Background: a small glazed door on a living-room cabinet has two uprights, 20 thick, with their visible inner edges 103 apart. This member joins them along the bottom.

Requirements, measured down from the lower edge of the visible glass and back from the show face:
- The uprights have mortises 8 wide and 25 deep, from 14 to 40 down, centred 10 back.
- Behind 6 back, each upright is cut away by 6 along its inner edge. The member must fill that space.
- The door ends 56 down.
- The pane is 4 thick. Its front is 6 back and its edge 5.25 down, and it comes out from inside.
- A strip holds the pane. Its barbed leg, 3 thick and 3.8 over the barbs, is centred 12.4 back and reaches 12 down, along the whole width.
- Someone leaning on the open door puts 75 N of shear through the member, and 3.9 N m on each end joint.

Two per cabinet make 3,000 a year.

Oak suits a visible frame member with a loaded joint at each end. It is planed to 56 x 20 with the grain along its length, then routed.

The shoulders are stepped: 103 apart at the front, where they meet the uprights' visible edges, and 115 apart behind, where they fill the cut-away corners. No hole shows from inside.

Along the glass edge a rebate 6 wide, open to the back, lets the pane in with 0.75 mm to spare. Below it, a groove 3.2 wide squeezes the strip's barbs by 0.3 mm a side. It ends 13 mm down, 1 mm short of the tenons.

The tenons are 24 long from the front shoulder, 26 high and 7.8 thick. Under 3.9 N m they bend to 3900 / (7.8 x 26² / 6) = 4.4 N/mm², which is low for oak.

The part in OpenSCAD (millimetres):

```openscad
// Door bottom rail. Its inner shoulders are the longer, and fill the stiles' rebates.
//
// Drawn upside down: y runs down the door from the lower edge of the visible glass.
// The show face is z = 0, with the wood behind it.

$fn = 96;

CASE_W = 1095;
POST = 70;
UPRIGHT = 30;
BAY_W = 455;
MORTISE = 8;
TENON_L = 24;
REBATE = 6;
FIT = 0.2;
MEMBER = 56;
DOOR_T = 20;
GAP = 2;  // round the shut door
FREE_GAP = 3;  // wider at its free edge, which swings and swells
GLASS_LIP = 6;
DOOR_TENON_Y = [14, 40];
STRIP_GROOVE = 3.2;
STRIP_DEPTH = 7;
HANDS = [-1, 1];
SPAN = CASE_W - 2 * POST;
DOOR_W = (SPAN - BAY_W) / 2 - UPRIGHT - GAP - FREE_GAP;
SIGHT_X = DOOR_W / 2 - MEMBER;
STRIP_Z = (STRIP_GROOVE - DOOR_T - MORTISE) / 2;
eps = 0.01;

// The rail's section, with the glass rebate and the strip groove
module rail() {
    rotate([90, 0, 90])
        linear_extrude(2 * (SIGHT_X + REBATE), center = true)
            polygon([
                [0, 0],
                [MEMBER, 0],
                [MEMBER, -DOOR_T],
                [REBATE, -DOOR_T],
                [REBATE, STRIP_Z - STRIP_GROOVE / 2],
                [REBATE + STRIP_DEPTH, STRIP_Z - STRIP_GROOVE / 2],
                [REBATE + STRIP_DEPTH, STRIP_Z + STRIP_GROOVE / 2],
                [REBATE, STRIP_Z + STRIP_GROOVE / 2],
                [REBATE, -GLASS_LIP],
                [0, -GLASS_LIP],
            ]);
}

// The outer shoulders are cut back to the sight line
module shoulders() {
    for (hand = HANDS)
        translate([hand * (SIGHT_X + (REBATE + eps) / 2), MEMBER / 2, -GLASS_LIP - FIT / 2])
            linear_extrude(GLASS_LIP + FIT / 2 + eps)
                square([REBATE + eps, MEMBER + 2 * eps], center = true);
}

// A tenon beyond each shoulder
module tenons() {
    for (hand = HANDS)
        translate([hand * (SIGHT_X + TENON_L / 2), (DOOR_TENON_Y[0] + DOOR_TENON_Y[1]) / 2, -DOOR_T / 2])
            cube([TENON_L, DOOR_TENON_Y[1] - DOOR_TENON_Y[0], MORTISE - FIT], center = true);
}

union() {
    difference() {
        rail();
        shoulders();
    }
    tenons();
}
```
